Design the top of a carbon canister that strips mercury vapour from a furnace's exhaust argon, at close to atmospheric pressure. The canister is a stainless tube, 76 mm outside and 73 mm inside. Four connections sit on a circle of 21 mm radius about its axis: hose fittings M10 x 1 at 0, 90 and 180 degrees, with 7 mm of thread and hexagons 19 mm across flats, and at 270 degrees a screw plug M16 x 1.5 with a 21 mm head, through which the carbon is poured in and sucked out. Gas enters at 0 and 180 degrees; it leaves at 90 degrees, up a dip tube of 14 mm outside and 11 mm inside diameter that hangs below that port. Yearly need: 12.

Because the carbon is changed through the plug, the lid never has to come off. It can be welded to the tube, with no flange or large gasket that might leak mercury. It is a 76 mm disc, flush with the shell, cut by laser from 304 plate, then drilled and tapped. Aluminium or brass would be attacked by the mercury.

The threads set the thickness. Six millimetres gives six turns of M10 x 1 and four of M16 x 1.5, so no bosses are needed. The fittings' threads stand 1 mm out below, which the dip tube's 11 mm bore clears.

On the 21 mm radius, neighbouring ports are 21 x √2 = 29.7 mm apart. Two hexagons 21.9 mm over their corners then still leave 7.8 mm between them. Below, the dip tube keeps 36.5 - 28 = 8.5 mm from the shell, so the carbon surrounds it.

The part in build123d (millimetres):

```python
"""Mercury trap lid. Three ports M10 x 1, and a filler M16 x 1.5 for the sulphur-loaded carbon."""

import math
from build123d import *

RIGHT = (1, 0, 0)
BACK = (0, 1, 0)
UP = (0, 0, 1)
DOWN = (0, 0, -1)
CUT = Mode.SUBTRACT


def polar(r, degrees):
    return r * math.cos(math.radians(degrees)), r * math.sin(math.radians(degrees))


def circle_of(d, count, start=0):
    return [polar(d / 2, start + 360 * k / count) for k in range(count)]


BOSS_THREAD = 16
MERCURY_D = 76
MERCURY_LID_T = 6
MERCURY_FILLER, *MERCURY_PORTS = circle_of(42, 4, 270)  # from the exhaust valve, to the vent, from the hand vent


def at(origin, z=UP, x=None):
    return Location(Plane(origin=origin, z_dir=z, x_dir=x or (BACK if abs(Vector(z).X) > 0.999 else RIGHT if abs(Vector(z).X) < 1e-9 else UP)))


def pegs(d, starts, way, length, mode=Mode.ADD):
    with Locations(*[at(p, way) for p in starts]):
        Cylinder(d / 2, length, align=(Align.CENTER, Align.CENTER, Align.MIN), mode=mode)


def drill(d, starts, way, depth):
    pegs(d, starts, way, depth, CUT)


def disc(d, z0, z1, mode=Mode.ADD):
    pegs(d, [(0, 0, z0)], UP, z1 - z0, mode)


with BuildPart() as lid:
    disc(MERCURY_D, -MERCURY_LID_T, 0)
    drill(10, MERCURY_PORTS, DOWN, MERCURY_LID_T)
    drill(BOSS_THREAD, [MERCURY_FILLER], DOWN, MERCURY_LID_T)

result = lid.part
```
